The pod joins a drone's motor to the end of its arm and houses the motor's speed controller. Datum: the rotor's axis and the motor's underside; the arm comes from -x with its axis at that same height.
- Motor: base 86 across, spigot 29.96 x 2 under it, four M4 threads on a 42 circle at 45 degrees. Three phase leads come down at radius 30.5, at -19, 0 and 19 degrees.
- Arm: carbon tube 35 x 32, ending at x = -48.5, with an open slot, 4.1 wide, underneath. A separate cap presses it down with M3 screws at x = -86 and -76, y = ±23.5.
- Controller: board 82 across, 1.6 thick, with notches of radius 6 round the cover's four screws; its own screws are M3 on a 61 circle at 55, 125, 235 and 305 degrees. It sheds its heat through its back, and takes three leads from the tube; the two of the supply are soldered through it at x = -29, y = ±6.
- A cover closes the controller's room from below, with M3 on an 81 circle at 45 degrees.
- 125 N of thrust, 4.5 N m of torque; rain, also inside the tube.
- 480 a year.

Heat and strength both ask for solid metal between motor, board and tube, so the pod is one block of 6061-T6, milled, tumbled and anodised. It is 90 mm across and 22 deep.

The top is a 4 mm floor. The motor is screwed to it from below with sunk M4 heads, and the board gives its heat to the underside, so the whole floor spreads it. Shallow pockets keep the supply's solder joints off the metal. The walls are 2.5 mm, with bosses for the cover's screws.

A 40 mm neck holds the lower half of the tube's seat, 48.5 mm long. A 4 mm dowel stands up into the tube's slot and sets the rotor upright; the tube's end rests on a shoulder. The leads enter through a 12 mm hole below the tube's axis, with room for sealant.

Water gets two ways out. A 4 mm hole under the slot empties the tube outside the controller's room, and a 3 mm groove drains the motor's spigot seat.

The part in FreeCAD (millimetres):

```python
"""Pod."""

import math
import FreeCAD as App
import Part
from FreeCAD import Vector

ARM_ANGLES = (45, 135, 225, 315)
CLEAR = {3: 3.4, 4: 4.5, 5: 5.5}  # clearance holes
SINK_M4 = 9  # countersink
SIDES = (1, -1)
LEAD_IN = 0.5
TUBE_D = 35
DOWEL = (4, 6)
DOWEL_SEAT = 3.98
POD_D, POD_H, POD_WALL, POD_FLOOR, NECK_W, NECK_FROM, NECK_ROUND, FLARE_R = 90, 22, 2.5, 4, 40, -97, -62, 48
TUBE_END = -48.5
POD_EDGE = 1.2
POD_DOWEL, DRAIN_W = -57.5, 3
TUBE_DRAIN = (-51.5, 4)  # place and size of the hole under the outer tube's open slot, which lets rain out of the tube
EAR_X = (-86, -76)
EAR_Y = 23.5
EAR_R = 4.5
EAR_H = 8
LEAD_HOLE = 12
LEAD_Z = -11
COVER_PCD = 81
COVER_BOSS = 4.5
COVER_TAPPED = 11
ESC_PCD = 61
ESC_ANGLES = (55, 125, 235, 305)
PHASE_R, PHASE_ANGLES, PHASE_HOLE = 30.5, (-19, 0, 19), 4
ESC_INLETS = ((-29, 6), (-29, -6))
SOLDER_RELIEF = (6, 1)
MOTOR_PCD = 42
SPIGOT_SEAT = (30, 2.2)


def polar(r, angle):
    return r * math.cos(math.radians(angle)), r * math.sin(math.radians(angle))


def on_circle(d, angles=ARM_ANGLES):
    return [polar(d / 2, a) for a in angles]


PHASE_HOLES = on_circle(2 * PHASE_R, PHASE_ANGLES)
EAR_HOLES = [(x, s * EAR_Y) for x in EAR_X for s in SIDES]


def arc(centre, r, start, end):
    """Start, middle and end point of an arc."""
    return [Vector(*centre, 0) + Vector(*polar(r, a), 0) for a in (start, (start + end) / 2, end)]


def outline(parts):
    """A face from arcs and single corner points, joined by straight lines."""
    edges = []
    for part, following in zip(parts, parts[1:] + parts[:1]):
        if len(part) == 3:
            edges.append(Part.Arc(*part).toShape())
        if part[-1].distanceToPoint(following[0]) > 1e-6:
            edges.append(Part.makeLine(part[-1], following[0]))
    return Part.Face(Part.Wire(edges))


def revolved(profile):
    """A solid about z from (radius, z) points."""
    points = [Vector(r, 0, z) for r, z in profile]
    face = Part.Face(Part.makePolygon(points + points[:1]))
    return face.revolve(Vector(0, 0, 0), Vector(0, 0, 1), 360)


def shallow_seat(d, depth):
    """The room of a centring seat with its lead-in, from z = 0 down."""
    return revolved([(0, -depth), (d / 2, -depth), (d / 2, -LEAD_IN), (d / 2 + LEAD_IN, 0), (0, 0)])


def countersunk(r, sink_r, depth):
    """The room of a 90 degree countersunk hole, from z = 0 up."""
    return revolved([(0, 0), (sink_r, 0), (r, sink_r - r), (r, depth), (0, depth)])


def pod_plan():
    """The round pod and its neck with ears, with the inside corners that a 6 mm cutter leaves."""
    w, r = NECK_W / 2, 3.2
    flare_y = w + FLARE_R
    flare_x = -math.sqrt((POD_D / 2 + FLARE_R) ** 2 - flare_y ** 2)
    flare_angle = math.degrees(math.atan2(flare_y, flare_x))
    side = [
        [Vector(NECK_FROM, w, 0)],
        arc((EAR_X[0] - EAR_R - r, w + r), r, 270, 360),
        arc((EAR_X[0], EAR_Y), EAR_R, 180, 90),
        arc((EAR_X[1], EAR_Y), EAR_R, 90, 0),
        arc((EAR_X[1] + EAR_R + r, w + r), r, 180, 270),
        arc((flare_x, flare_y), FLARE_R, 270, flare_angle + 180),
    ]
    other_side = [[Vector(p.x, -p.y, 0) for p in reversed(part)] for part in reversed(side)]
    return outline(side + [arc((0, 0), POD_D / 2, flare_angle, -flare_angle)] + other_side)


def neck_under():
    """What is cut away around the neck and under its ears, with y and z of the pod as x and y."""
    r = 5.2
    y = -EAR_H - r
    x = math.sqrt((NECK_W / 2 + r) ** 2 - y ** 2)
    a = math.degrees(math.atan2(-y, x))
    return outline([
        [Vector(35, -EAR_H, 0)],
        [Vector(35, -EAR_H - 30, 0)],
        [Vector(-35, -EAR_H - 30, 0)],
        [Vector(-35, -EAR_H, 0)],
        arc((-x, y), r, 90, a),
        arc((0, 0), NECK_W / 2, 180 + a, 360 - a),
        arc((x, y), r, 180 - a, 90),
    ])


def pod_room():
    reach = POD_D / 2 - POD_WALL
    r = 3.2
    boss_at = COVER_PCD / 2
    round_at = reach - r
    turn = math.degrees(math.acos(
        (round_at ** 2 + boss_at ** 2 - (COVER_BOSS + r) ** 2) / (2 * round_at * boss_at)))
    x, y = polar(round_at, turn)
    b = math.degrees(math.atan2(y, boss_at - x))
    parts = []
    for a in ARM_ANGLES:
        parts += [
            arc(polar(round_at, a - turn), r, a - turn, a + b),
            arc(polar(boss_at, a), COVER_BOSS, a + 180 + b, a + 180 - b),
            arc(polar(round_at, a + turn), r, a - b, a + turn),
            arc((0, 0), reach, a + turn, a + 90 - turn),
        ]
    return outline(parts)


pod = pod_plan().extrude(Vector(0, 0, -POD_H))
pod = pod.makeChamfer(POD_EDGE, [e for e in pod.Edges if e.BoundBox.ZMin > -0.01])

under = neck_under().extrude(Vector(0, 0, NECK_ROUND - NECK_FROM))
under.Placement = App.Placement(Vector(NECK_FROM, 0, 0), App.Rotation(Vector(1, 1, 1), 120))
pod = pod.cut(under)

pod = pod.cut(Part.makeCylinder(TUBE_D / 2, 60, Vector(TUBE_END, 0, 0), Vector(-1, 0, 0)))

room = pod_room().extrude(Vector(0, 0, -POD_H))
room.translate(Vector(0, 0, -POD_FLOOR))
pod = pod.cut(room)

pod = pod.cut(Part.makeCylinder(LEAD_HOLE / 2, 12, Vector(TUBE_END, 0, LEAD_Z), Vector(1, 0, 0)))
pod = pod.cut(shallow_seat(*SPIGOT_SEAT))
pod = pod.cut(Part.makeBox(DRAIN_W, POD_D, SPIGOT_SEAT[1], Vector(-DRAIN_W / 2, 0, -SPIGOT_SEAT[1])))  # drains the seat under the bearings

holes = [
    countersunk(DOWEL_SEAT / 2, DOWEL[0] / 2 + 0.3, DOWEL[1]).translated(Vector(POD_DOWEL, 0, -POD_H)),
    Part.makeCylinder(TUBE_DRAIN[1] / 2, POD_H - TUBE_D / 2 + 1, Vector(TUBE_DRAIN[0], 0, -POD_H)),
]
for x, y in PHASE_HOLES:
    holes.append(Part.makeCylinder(PHASE_HOLE / 2, POD_H, Vector(x, y, -POD_H)))
for x, y in ESC_INLETS:  # keeps the supply's solder joints off the metal
    holes.append(Part.makeCylinder(SOLDER_RELIEF[0] / 2, SOLDER_RELIEF[1], Vector(x, y, -POD_FLOOR)))
for x, y in on_circle(ESC_PCD, ESC_ANGLES) + EAR_HOLES:
    holes.append(Part.makeCylinder(1.5, EAR_H + 0.5, Vector(x, y, -EAR_H - 0.5)))
for x, y in on_circle(MOTOR_PCD):
    holes.append(countersunk(CLEAR[4] / 2, SINK_M4 / 2, POD_FLOOR + 1).translated(Vector(x, y, -POD_FLOOR)))
for x, y in on_circle(COVER_PCD):
    holes.append(Part.makeCylinder(1.5, COVER_TAPPED, Vector(x, y, -POD_H)))
for hole in holes:
    pod = pod.cut(hole)

result = pod.removeSplitter()
Part.show(result)
```
